The head of our toy robot nods on a servo, and this bracket ties that servo to the shoulders. Datum: the neck axis, x to the left, y back, z up.

The servo's case is 35.8 mm wide. Its rear corners swing at 24.3 mm radius as the head goes from 6 degrees down to 60 up. On the axis, at x=±18, a plate stands out on either side: 16 x 16 x 2 on a 10 mm pillar 2 high, with notches in the pillar. Both plates stay still in the bracket while the head turns, and must enter from the front.

Below, at z=-28, lies a T-slot that is open to the rear: neck 10.1 wide and 2 deep, with a sprung bump on either side at y=0 that clicks into a notch in the pillar, then room for a plate 16 x 16 x 2.

The head weighs 70 g. The servo's clutch slips at 0.56 N m. A child should be able to pull the head off forward at about 25 N. Indoors, 50,000 a year.

Both plates enter from the front, so a fork with two T-slots open that way takes them in one push. All slots run front to back. I draw the ABS moulding in that direction, and the slots need no slides of their own; three slides core the faces.

The fork's floor lies at z=-25, which clears the swinging corners by 0.7 mm. The cheeks are 3.7 mm thick and 28 deep. When the clutch slips, 560 N mm bends a cheek over its depth. With the small recesses taken off, its section modulus is about 350 mm³, so the stress is about 2 MPa.

The right cheek ends in a deeper cap, hollowed from the front with two ribs left in. The left one gets only a pad round its slot.

Each slot clicks with two bumps on leaves 2 mm thick and 7.5 long, free at one end. The mould reaches them through windows from behind. The two pairs together give the 25 N. Underneath stands a slide plate for the shoulders' slot.

The model, in FreeCAD:

```python
"""Neck bracket. A fork about the x axis: the right cheek's cap takes the servo's plate, the left cheek its idler; together they hold the head with some 25 N."""

import FreeCAD as App
import Part
from FreeCAD import Vector
import math

PITCH = 8
SHY = 0.1  # every face stands this far back from its grid plane
COUNTERBORE = 6.5
DRAFT = 0.6
LEAD_IN = 0.3
SLOPE = math.tan(math.radians(DRAFT))
PLATE, PLATE_T, PILLAR, PILLAR_H, PILLAR_CORE = 16, 2, 10, 2, 6
SLIDE_PLAY = 0.05
FIT_RIB, FIT_RIB_AT = 0.4, 7.55  # plate and slot are drafted, but meet on narrow ribs that aren't, so that the joint sits without rocking
BUMP, BUMP_PRELOAD, NOTCH_PIN = 0.22, 0.03, 1.2  # how far the pillar presses each bump aside, passing and seated; the square pin that forms a notch
LEAF_SLIT = 1
CANTILEVER, CANTILEVER_L = 2, 7.5  # a leaf that is free at one end is thicker, and a pair lets go at some 12 N
NARROW, WIDE = PILLAR / 2 + SLIDE_PLAY, PLATE / 2 + SLIDE_PLAY
BLOCK = 24
SERVO_FACE = 18
NECK_DROP = 28
CHEEK = 24
NECK_HALF, NECK_BASE, NECK_TOP, NECK_CAP, NECK_DIMPLES = 14, 3, 11.5, 31.5, (0.7, 2.3)
X, Y, Z = Vector(1, 0, 0), Vector(0, 1, 0), Vector(0, 0, 1)


def outline(y, corners, radius=0, inset=0):
    """A closed wire in x and z, its corners taken counterclockwise, rounded and then moved inward by the inset."""
    points = [Vector(u, y, v) for u, v in corners]
    bends = []
    for before, corner, after in zip(points[-1:] + points[:-1], points, points[1:] + points[:1]):
        a = (corner - before).normalize()
        b = (after - corner).normalize()
        inward = Vector(-a.z - b.z, 0, a.x + b.x) * (1 / (1 + a.dot(b)))
        turn = a.x * b.z - a.z * b.x
        side = 1 if turn > 0 else -1
        r = radius - side * inset if radius else 0
        tip = corner + inward * inset
        reach = r * abs(turn) / (1 + a.dot(b))
        middle = tip + inward * (side * r * (1 - 1 / inward.Length))
        bends.append((tip - a * reach, middle, tip + b * reach))
    if not radius:
        tips = [bend[1] for bend in bends]
        return Part.makePolygon(tips + tips[:1])
    edges = []
    for bend, following in zip(bends, bends[1:] + bends[:1]):
        edges.append(Part.Arc(*bend).toShape())
        edges.append(Part.LineSegment(bend[2], following[0]).toShape())
    return Part.Wire(edges)


def rect(u0, u1, v0, v1):
    u0, u1 = sorted((u0, u1))
    return [(u0, v0), (u1, v0), (u1, v1), (u0, v1)]


def discs(x, depth, centres):
    """Round pockets along x, their centres given in y and z."""
    return [Part.makeCylinder((COUNTERBORE - 0.5) / 2, depth, Vector(x, y, z), X) for y, z in centres]


def pull(corners, y, depth, radius=0, draft=DRAFT):
    """Extrudes an outline along y from its plane, with draft."""
    inset = abs(depth) * math.tan(math.radians(draft))
    return Part.makeLoft([outline(y, corners, radius), outline(y + depth, corners, radius, inset)], True, True)


def notches(turns):
    """Where the bumps of a T-slot bite into the pillar."""
    apex = PILLAR / 2 - BUMP - SLIDE_PLAY + BUMP_PRELOAD
    pin = Part.makeBox(NOTCH_PIN, NOTCH_PIN, PILLAR_H + PLATE_T)
    pin.rotate(Vector(), Z, -45)
    pin.translate(Vector(apex, 0, 0))
    return [pin.rotated(Vector(), Z, turn) for turn in turns]


def slide_plate():
    """The male half of the slide joint, standing on z = 0 and drafted along y."""
    half, top = PLATE / 2, PILLAR_H + PLATE_T
    male = Part.makeCylinder(PILLAR / 2, PILLAR_H + 0.8, Vector(0, 0, -0.5))
    male = male.cut(notches((90, 270)))
    plate = rect(-half, half, PILLAR_H, top)
    male = male.fuse([pull(plate, 0, half), pull(plate, 0, -half)]).removeSplitter()
    length = PLATE - 0.4
    ribs = [Part.makeBox(PLATE, length, FIT_RIB, Vector(-half, -length / 2, PILLAR_H + PLATE_T / 2 - FIT_RIB / 2))]
    for x in (FIT_RIB_AT, -FIT_RIB_AT):
        ribs.append(Part.makeBox(FIT_RIB, length, PLATE_T, Vector(x - FIT_RIB / 2, -length / 2, PILLAR_H)))
    male = male.fuse(ribs).removeSplitter()
    depth = top - 0.2
    core = Part.makeCone(PILLAR_CORE / 2 - SLOPE * depth, PILLAR_CORE / 2, depth, Vector(0, 0, 0.2))
    # the two notches that lie across the mould's pull are formed through the plate
    return male.cut([core] + notches((0, 180)))


def slot_neck(mouth):
    """The narrow part of a T-slot, with a lead-in and two bumps."""
    tip, foot = PILLAR / 2 - BUMP, BUMP + 2 * SLIDE_PLAY  # flanks at 45 degrees
    side = [(NARROW, -WIDE), (NARROW, -foot), (tip, -SLIDE_PLAY), (tip, SLIDE_PLAY), (NARROW, foot), (NARROW + SLOPE * mouth, mouth - 1.6), (NARROW + 0.6, mouth)]
    plan = [Vector(x, y, -0.5) for x, y in side + [(-x, y) for x, y in side[::-1]]]
    neck = Part.Face(Part.makePolygon(plan + plan[:1])).extrude(Vector(0, 0, PILLAR_H + 0.7))
    ends = [e for e in neck.Edges if e.BoundBox.YMax < 0.1 - WIDE and e.BoundBox.ZLength > 1]
    return neck.makeFillet(2, ends)


def slide_slot(mouth):
    """The female half, cut from z = 0 inward and open toward +y. Its core leaves along the slot."""
    low, high = PILLAR_H - SLIDE_PLAY, PILLAR_H + PLATE_T + SLIDE_PLAY
    more, flare = SLOPE * (mouth + WIDE + 1), LEAD_IN + 0.1
    slot = pull(rect(-WIDE - more, WIDE + more, low - more, high + more), mouth, -mouth - WIDE)
    # a fork's two joints steady one another, and need only the ribs that take the torque
    rib_w, rib_z = PLATE / 2 + 1 - WIDE, PILLAR_H + PLATE_T / 2 - FIT_RIB / 2
    slot = slot.cut([Part.makeBox(rib_w, mouth + WIDE, FIT_RIB, Vector(x, -WIDE, rib_z)) for x in (WIDE, -WIDE - rib_w)])
    lead_in = pull(rect(-WIDE - flare, WIDE + flare, low - flare, high + flare), mouth, WIDE - mouth, draft=math.degrees(math.atan2(flare, mouth - WIDE)))
    return slot.fuse([lead_in, slot_neck(mouth)])


def neck_slots():
    return [App.Placement(X * (s * SERVO_FACE), App.Rotation(Z * s, Y * -1, X * s, "ZXY")) for s in (1, -1)]


def bump_windows():
    """From behind a T-slot of the neck, the mould reaches through these to the back of each bump, and past it to free its leaf."""
    start, inner, free = -NECK_HALF - 1, NARROW + CANTILEVER, 0.9
    windows = [pull(rect(s * (NARROW - 0.8), s * (inner + LEAF_SLIT + 0.4), -0.6, PILLAR_H + 0.2), start, NECK_HALF + 1 - free) for s in (1, -1)]
    return windows + [pull(rect(s * inner, s * (inner + LEAF_SLIT + 0.2), -0.4, PILLAR_H + 0.05), -free - 0.1, CANTILEVER_L + free) for s in (1, -1)]


floor, inner, cap = NECK_BASE - NECK_DROP, SERVO_FACE + PILLAR_H + 0.3, BLOCK / 2
fork = [(-CHEEK, 0), (-CHEEK, floor), (NECK_BASE - CHEEK, SHY - NECK_DROP), (CHEEK - NECK_BASE, SHY - NECK_DROP), (CHEEK, floor), (CHEEK, NECK_TOP), (inner, NECK_TOP), (inner, floor), (-inner, floor), (-inner, 0)]
low_row = [(y, -2 * PITCH) for y in (-PITCH, 0, PITCH)]
mid_row = [(y, 0) for y in (-PITCH, 0, PITCH)]

bracket = pull(fork, 0, NECK_HALF, 0.6).fuse(pull(fork, 0, -NECK_HALF, 0.6)).removeSplitter()
rounded = Part.makeBox(2 * CHEEK + 2, 2 * NECK_HALF, 50.4, Vector(-CHEEK - 1, -NECK_HALF, NECK_TOP - 25 - 25.2))
rounded = rounded.makeFillet(3.5, [e for e in rounded.Edges if e.BoundBox.XLength > 1])
bracket = bracket.common(rounded)

left_cap = rect(-NECK_CAP, -SERVO_FACE - SHY, -cap, cap)
bracket = bracket.fuse([pull(left_cap, 0, cap, 1.5), pull(left_cap, 0, -cap, 1.5)]).removeSplitter()
right_cap = rect(SERVO_FACE + SHY, inner + 1, -10.5, 10.5)
bracket = bracket.fuse([pull(right_cap, 0, -cap), pull(right_cap, 0, cap - 1.5)]).removeSplitter()

slot_tools = [slide_slot(NECK_HALF + 0.5)] + bump_windows()
for place in neck_slots():
    for tool in slot_tools:
        bracket = bracket.cut(tool.transformed(place.toMatrix()))

# with two ribs
pocket_depth = 2 * cap - 1.8
pocket = pull(rect(1.8 - NECK_CAP, -CHEEK - 0.2, 2 - cap, cap - 2), -cap, pocket_depth, 0.6)
pocket = pocket.cut([pull(rect(-0.2 - NECK_CAP, 3.8 - NECK_CAP, z - 0.5, z + 0.5), -cap, pocket_depth, draft=-DRAFT) for z in (4.5, -4.5)])
bracket = bracket.cut(pocket)

bracket = bracket.cut(discs(-NECK_CAP, 2.5, mid_row))
bracket = bracket.cut(discs(-CHEEK, NECK_DIMPLES[1], low_row))
bracket = bracket.cut(discs(CHEEK - NECK_DIMPLES[1], NECK_DIMPLES[1], low_row))
bracket = bracket.cut(discs(CHEEK - NECK_DIMPLES[0], NECK_DIMPLES[0], mid_row + [(0, PITCH - 0.4), (0, -PITCH)]))

under = App.Placement(Vector(0, 0, -NECK_DROP), App.Rotation(X, 180))
bracket = bracket.fuse(slide_plate().transformed(under.toMatrix())).removeSplitter()

result = bracket
Part.show(result)
```
